The inner pole of a permanent-magnet holding brake carries flux to the armature, takes part of the 22 Nm of holding torque at its friction face, and ties the brake to the motor's housing; 5,000 are made a year. From the housing's face, a 64 mm bore runs 3 mm forward to a bearing; four M5 screws come through on an 84 mm circle at 0, 90, 180 and 270 degrees, pulling 2.5 kN each, with a 4 mm dowel at 45 degrees. Behind lie a ring magnet 97 mm across from 7 to 8.5 mm, and a yoke held by four M4 screws from the front on the same circle, starting at 22.5 degrees; a centring ring of 67.15 mm bore and the coil surround the pole, a hub 45 mm across turns inside it, and the armature closes at 34 mm, where the yoke's face spans 89.8 to 98.2 mm, less one slot 6.4 mm wide for the coil's arm.

Flux asks for soft steel in one piece, so the pole is turned from thick S235 tube. Its friction face is case-hardened and ground to length, because it must lie level with the yoke's.

The barrel is 67 mm outside and 52 mm inside, 3.5 mm clear of the hub. Between its bevels the end has 1,250 mm² against the yoke's 1,210, so the same flux works both faces about equally hard.

The flange is 99 mm across and 7 mm thick. It covers the magnet and has room for the M5 threads. The M4 screws start in countersinks on the front, so their heads lie below the face that bears on the housing. A 4.02 mm hole takes the dowel, which keys the brake against turning.

In front, a spigot of 63.8 mm centres the pole in the housing. It is 2.5 mm long and stops 0.5 mm short of the bearing.

CAD program (build123d, mm):

```python
"""Brake pole. The inner pole. Four M5 screws, which also hold the bearing's retainer, draw its flange onto the housing's face at z = 0, and a dowel keys it there; its spigot stops short of the bearing."""

import math
from build123d import *

DOWEL_D = 4
RETAINER_CIRCLE = 84
SHOULDER_BORE = 64
BRAKE_D, BRAKE_AT, POLE_AT = 99, 33, 67
POLE_FLANGE, POLE_D, POLE_BORE, POLE_SPIGOT_BORE, POLE_NOSE = 7, 67, 52, 58, 2.5
YOKE_SINK = 9.4


def polar(r, degrees):
    return r * math.cos(math.radians(degrees)), r * math.sin(math.radians(degrees))


def around(diameter, count, start=0):
    return [polar(diameter / 2, start + 360 * k / count) for k in range(count)]


def at(points, z=0):
    return [(x, y, z) for x, y in points]


RETAINER_SCREWS, YOKE_SCREWS = around(RETAINER_CIRCLE, 4), around(RETAINER_CIRCLE, 4, 22.5)
BRAKE_DOWEL = polar(RETAINER_CIRCLE / 2, 45)


def profile(*points):
    """A half section of (diameter, z) points, to revolve about z; a third number rounds that corner."""
    with BuildSketch(Plane.XZ) as half:
        with BuildLine():
            Polyline(*[(d / 2, z) for d, z, *_ in points], close=True)
        make_face()
        for d, z, radius in [p for p in points if len(p) == 3]:
            fillet(half.vertices().sort_by_distance((d / 2, z, 0))[0], radius)
    return half.sketch


POLE_L = POLE_AT - BRAKE_AT
POLE_SPIGOT = SHOULDER_BORE - 0.2

with BuildPart() as pole:
    revolve(profile((POLE_SPIGOT_BORE, -POLE_NOSE), (POLE_SPIGOT - 0.8, -POLE_NOSE), (POLE_SPIGOT, 0.4 - POLE_NOSE), (POLE_SPIGOT, 0), (BRAKE_D - 1, 0), (BRAKE_D, 0.5),
                    (BRAKE_D, POLE_FLANGE - 0.5), (BRAKE_D - 1, POLE_FLANGE), (POLE_D, POLE_FLANGE), (POLE_D, POLE_L - 0.4), (POLE_D - 0.8, POLE_L), (POLE_BORE + 0.8, POLE_L),
                    (POLE_BORE, POLE_L - 0.4), (POLE_BORE, 0), (POLE_SPIGOT_BORE, 0)), Axis.Z)
    with Locations(*at(RETAINER_SCREWS, POLE_FLANGE)):
        Hole(5 / 2)  # M5
    with Locations(*[Location(p, (180, 0, 0)) for p in at(YOKE_SCREWS)]):
        CounterSinkHole(4.5 / 2, YOKE_SINK / 2, counter_sink_angle=90)
    with Locations((*BRAKE_DOWEL, POLE_FLANGE)):
        Hole(DOWEL_D / 2 + 0.01)

result = pole.part
```
